To show whether a 12 kV cable is live, an indicator needs a signal through a few picofarads, from an electrode cast into each resin bushing, round its 25 mm copper stem. On the stem's axis, measured forward from the bushing's flange, the resin collar is 70 mm across and 26 mm long, and a 14 mm wide rib, whose front face is 10 mm from the flange, brings the electrode out for a thin coaxial lead, soldered 41 mm above the axis. The resin between stem and electrode must stand a 75 kV impulse, and 2,520 electrodes are needed a year.

A closed ring round the stem picks up the voltage evenly and needs no adjustment. Its bore of 44 mm leaves (44 - 25) / 2 = 9.5 mm of resin. At 75 kV the field at the stem is 75 / (12.5 x ln(44 / 25)) = 10.6 kV/mm, to be proven by test. The outside, 54 mm, stays 8 mm under the collar's surface.

The ring is cut from 6 mm brass plate, which solders readily. A lug 8 mm wide grows from it in the same cut, so there is no joint inside the resin. Its front face lies flush with the rib, and a drilled 2 mm hole takes the lead.

Sharp edges would raise the field, so the ring is tumbled until they are round. The capacitance is to be measured once the ring is cast in.

The model, in build123d:

```python
"""Coupling ring."""

from functools import cache
from math import atan2, degrees, dist
from build123d import *

def heading(start, end):
    return degrees(atan2(end[1] - start[1], end[0] - start[0]))


TAP_R = 41
TANK_STEP_Y = 415
RAIL_T = 12
CLAMP_T = 8
CLAMP_Y = TANK_STEP_Y - RAIL_T - CLAMP_T
TAP_Y = CLAMP_Y - 2
TAP_RING = (54, 44)
TAP_T = 6
TAP_LUG = 8
TAP_HOLE = 2
WAYS = {"X": (1, 0, 0), "Y": (0, 1, 0), "Z": (0, 0, 1)}
CUT = Mode.SUBTRACT


def across(axis, at):
    """The sketch plane square to an axis. Its coordinates are y, z for X; x, z for Y; x, y for Z."""
    return {"X": Plane.YZ.offset(at), "Y": Plane.XZ.offset(-at), "Z": Plane.XY.offset(at)}[axis]


def track(points, width):
    """A sketch of even width and round ends along the points."""
    with BuildSketch() as sketch:
        for a, b in zip(points, points[1:]):
            with Locations(((a[0] + b[0]) / 2, (a[1] + b[1]) / 2)):
                SlotCenterToCenter(dist(a, b), width, rotation=heading(a, b))
    return sketch.sketch


def circles(places, d):
    with BuildSketch() as sketch:
        with Locations(*places):
            Circle(d / 2)
    return sketch.sketch


def pull(sketch, axis, start, end, mode=Mode.ADD):
    """Extrudes a sketch along an axis."""
    extrude(across(axis, start) * sketch, amount=end - start, dir=WAYS[axis], mode=mode)


def boss(axis, d, start, end, at=(0, 0)):
    pull(circles([at], d), axis, start, end)


def drill(axis, d, start, end, places=((0, 0),)):
    pull(circles(places, d), axis, start, end, CUT)


@cache
def make_coupling_ring(drilled=True):
    """The capacitive tap, 8 pF to the stem. It is cast in; the lead of the voltage indicator is soldered into its lug.
    The stem's axis is x = z = 0, with z up. y counts back from the front of the switchgear; the front face of the bushing's flange is at y = 403."""
    with BuildPart() as part:
        boss("Y", TAP_RING[0], TAP_Y, TAP_Y + TAP_T)
        pull(track([(0, 0), (0, TAP_R)], TAP_LUG), "Y", TAP_Y, TAP_Y + TAP_T)
        drill("Y", TAP_RING[1], TAP_Y, TAP_Y + TAP_T)
        if drilled:
            drill("Y", TAP_HOLE, TAP_Y, TAP_Y + TAP_T, [(0, TAP_R)])
    return part.part


result = make_coupling_ring()
```
